We need the lower end plate of a router's vertical axis. It locates two guide shafts and the free end of a ball screw. Datum: the screw's axis; levels count up from the plate's underside.

- Guide shafts: 16 mm, 45 mm either side, ending at level 7 with a 1 mm chamfer and M5 threads in their ends. Each pushes sideways with up to 300 N.
- Screw bearing: 26 mm outside, 8 mm wide, between levels 4 and 12, pressed in. An 8 mm stub runs on down through the plate.
- A housing 134 mm wide stands on the plate at level 12.
- Back plate, 30 mm behind the axis: M5 screws 48 mm either side at level 6.
- Cover, 30 mm in front: M3 screws 36 mm either side at level 6.
- The carriage may run against the plate with 2,000 N.
- A hand knob turns 1 mm below, so the underside must be flush.
- Yearly need: 300.

The axis runs freely only if both shafts and the screw's bearing agree in pitch, so their three seats are bored from the upper face in one set-up. That makes it a milled plate, 134 x 60 x 12 in 6061.

The bearing's seat is 25.99, a light press, with a 4 mm floor under it and an 18 mm hole for the stub. The shafts enter 5 mm. Less the lead-in and the chamfer, 300 N there presses with 5.4 MPa.

From below, a countersunk M5 screw draws each shaft into its seat. These screws also tie the plate up when the carriage hits it: 2,000 N is 1,000 N on each. Countersinking keeps the heads out of the way of the fingers on the knob.

M5 threads in the back edge and M3 threads in the front edge take the back plate and the cover. The front edges have a 3 mm chamfer.

The part in CadQuery (millimetres):

```python
"""Z foot plate."""

import cadquery as cq

PITCH = {3: 0.5, 4: 0.7, 5: 0.8, 6: 1.0, 8: 1.25}
TAP_DRILL = {3: 2.5, 4: 3.3, 5: 4.2, 6: 5.0, 8: 6.8}
CLEAR = {3: 3.4, 4: 4.5, 5: 5.5, 6: 6.6}
CONE = 2.24
LEAD_IN = 0.5
BEARINGS = {"6000": (10, 15.1, 26, 8), "7001": (12, 17.1, 28, 8), "7904": (20, 26, 37, 9), "6805": (25, 28.8, 37, 7),
            "6903": (17, 21.2, 30, 7), "R188": (6.35, 8.3, 12.7, 4.76)}  # bore, inner ring, outside, width
PRESS = 0.01                                # a seat that holds its bearing is this much under size
SCREW_Z = 35
Z_END_T = 12
Z_END_H = 65
Z_END_BEVEL = 3
Z_W = 134
Z_BACK = 5
Z_ROD_D, Z_ROD_X, Z_ROD_SEAT = 16, 45, 5
Z_END_BOLT_X = 48
Z_COVER_BOLT_X = 36


def tight(number):
    """Diameter and depth of a press seat for that bearing."""
    return round(BEARINGS[number][2] - PRESS, 2), BEARINGS[number][3]


def z_end_plate():
    """The underside lies at y = 0 and y runs up; z runs from back to front, with the screw's axis at x = 0, z = 35."""
    top = cq.Workplane("ZX", origin=(0, Z_END_T, SCREW_Z))
    underside = cq.Workplane("XZ", origin=(0, 0, SCREW_Z))
    back = cq.Workplane("YX", origin=(0, Z_END_T / 2, Z_BACK))
    front = cq.Workplane("XY", origin=(0, Z_END_T / 2, Z_END_H))
    return (
        cq.Workplane("XY", origin=(0, 0, Z_BACK))
        .box(Z_W, Z_END_T, Z_END_H - Z_BACK, centered=(True, False, False))
        .edges("|Y and >Z").chamfer(Z_END_BEVEL)
        .copyWorkplane(top)
        .pushPoints([(0, -Z_ROD_X), (0, Z_ROD_X)])
        .circle(Z_ROD_D / 2).cutBlind(-Z_ROD_SEAT)
        .copyWorkplane(underside)
        .pushPoints([(-Z_ROD_X, 0), (Z_ROD_X, 0)])
        .cskHole(CLEAR[5], CONE * 5, 90)
        .copyWorkplane(back)
        .pushPoints([(0, -Z_END_BOLT_X), (0, Z_END_BOLT_X)])
        .cboreHole(TAP_DRILL[5], 5, 11, 11 + 3 * PITCH[5])
        .copyWorkplane(front)
        .pushPoints([(-Z_COVER_BOLT_X, 0), (Z_COVER_BOLT_X, 0)])
        .cboreHole(TAP_DRILL[3], 3, 8, 8 + 3 * PITCH[3])
    )


result = (
    z_end_plate()
    .copyWorkplane(cq.Workplane("ZX", origin=(0, Z_END_T, SCREW_Z)))
    .pushPoints([(0, 0)])
    .cboreHole(18, *tight("6000"))
    .faces(">Y").edges("%CIRCLE").chamfer(LEAD_IN)
)
```
